- A one-way closure under the floor of a pool robot. It stays shut while the pump sucks and opens when the robot is lifted out full of water.
- Datum: the centre of a row of six drain openings, each 22 x 14 mm, at 27 mm pitch across the robot.
- Fixing points: three cored bosses at x = 0 and ±75 mm, 15 mm ahead of the row. Their shouldered washers have a 6.4 mm collar, 1.25 mm long, under an 11 mm flange.
- Ahead, an intake skirt ends 23 mm from the row. Behind, the floor ends at 19.7 mm.
- Suction is about 1.5 kPa, and perhaps 8 kPa with a clogged filter.
- Chlorinated water and grit.
- 40,000 a year.

A flat rubber sheet can be hinge, valve and seal at once, so this is one piece of EPDM, 172 x 35 x 1.5 mm, cut with a steel-rule die.

It overlaps the row of openings by 7.5 mm at each end and 5.5 mm at the back. Even a clogged filter puts only 8 kPa x 22 x 14 mm = 2.5 N on each opening, and the sheet spans just 14 mm there.

The front edge is held and the rest hangs free. When the robot leaves the pool, its own weight and the water above push it down.

Three 6.7 mm holes fit round the washers' collars. At 1.5 mm, the sheet is 0.25 mm thicker than the collars are long, so the flanges squeeze it by a sixth. The screws can then be fully tightened without crushing the rubber. Its corners are rounded to 3 mm.

The part in CadQuery (millimetres):

```python
"""Drain flap. Suction holds it shut; it falls open when the robot is lifted.

The origin is the middle of the sheet's underside, 5 mm ahead of the centre of the row of openings; y points to the robot's rear.
FLAP_Y and the y of FLAP_SCREWS are measured from the robot's front axle, where the row lies at y = 253."""

import cadquery as cq

PLAY = 0.3
FLAP_W, FLAP_L, FLAP_T, FLAP_Y = 172, 35, 1.5, 248
COLLAR_D = 6.4
FLAP_SCREWS = [(x, 238) for x in (-75, 0, 75)]

flap = (
    cq.Workplane("XY")
    .rect(FLAP_W, FLAP_L)
    .extrude(FLAP_T)
    .edges("|Z")
    .fillet(3)
    .cut(
        cq.Workplane("XY")
        .pushPoints([(x, y - FLAP_Y) for x, y in FLAP_SCREWS])
        .circle((COLLAR_D + PLAY) / 2)
        .extrude(FLAP_T)
    )
)

result = flap
```
